A survey rover lowers a water bottle on a thin line. Under the roof the line turns over a wheel and drops straight down; design that wheel.

- Line: braided polyethylene, 1.3 mm. Pull up to 300 N on each side of the wheel.
- The middle of the falling line must hang 31 mm from the axle's centre.
- Axle: a ground shoulder screw, 9.97 mm in diameter, which doesn't turn.
- It runs between two plates 17 mm apart. Fixed pins, 35.7 mm from the centre at their nearest, keep the line on the wheel.
- The line comes from a drum 56 mm wide, about 590 mm away, and wanders from side to side.
- Wet line brings grit with it. No regular greasing.
- Twelve a year.

An ungreased wheel on a steel axle suggests a plastic that is its own bearing. Acetal slides well when wet and doesn't swell much, and at twelve a year it is simply turned from rod.

The two pulls add up to less than 600 N. Over a 10 mm axle and 16 mm of width that is under 4 MPa, low for acetal, so no bush is needed. The bore is 10.1 mm, and the 16 mm width leaves 1 mm between the plates.

The groove's floor has a radius of 30.35 mm, which puts the middle of a 1.3 mm line at 31. The floor is flat and 11 mm wide, because the line arrives up to 2.7 degrees off centre and needs room to wander.

The rims stand at 35 mm radius. The gap to the keeper pins is then 0.7 mm, about half the line's thickness, so a slack line can't slip out.

The part in build123d (millimetres):

```python
"""Sheave."""

from build123d import *

PIVOT_HOLE = 10.1
SHEAVE_R = 35
SHEAVE_WIDE = 16
LINE_R = 31
LINE = 1.3
SHEAVE_PROFILE = [(PIVOT_HOLE / 2, -SHEAVE_WIDE / 2, 0.5), (SHEAVE_R, -SHEAVE_WIDE / 2, 1), (SHEAVE_R, SHEAVE_WIDE / 2, 1), (PIVOT_HOLE / 2, SHEAVE_WIDE / 2, 0.5)]
SHEAVE_GROOVE = (LINE_R - LINE / 2, -5.5, 5.5)


def chamfered(profile):
    """The corners of a turned profile; a third figure is that corner's chamfer."""
    corners = []
    for before, point, after in zip(profile[-1:] + profile[:-1], profile, profile[1:] + profile[:1]):
        here = Vector(*point[:2])
        steps = [(Vector(*other[:2]) - here).normalized() * point[2] for other in (before, after)] if len(point) > 2 else [Vector()]
        corners += [(round((here + step).X, 4), round((here + step).Y, 4)) for step in steps]
    return corners


def half_section(profile):
    with BuildSketch(Plane.XZ) as sketch:
        Polygon(*chamfered(profile), align=None)
    return sketch.sketch


def groove_section(radius, low, high):
    return half_section([(radius, low), (radius + 80, low), (radius + 80, high), (radius, high)])


def drilling(plane, points, diameter):
    with BuildSketch(plane) as sketch:
        with Locations(*points):
            Circle(diameter / 2)
    return sketch.sketch


profile = SHEAVE_PROFILE
grooves = [SHEAVE_GROOVE]
holes = ()

with BuildPart() as piece:
    revolve(half_section(profile), Axis.Z)
    for groove in grooves:
        revolve(groove_section(*groove), Axis.Z, mode=Mode.SUBTRACT)
    for points, diameter in holes:
        extrude(drilling(Plane.XY, points, diameter), amount=400, both=True, mode=Mode.SUBTRACT)

result = piece.part
```
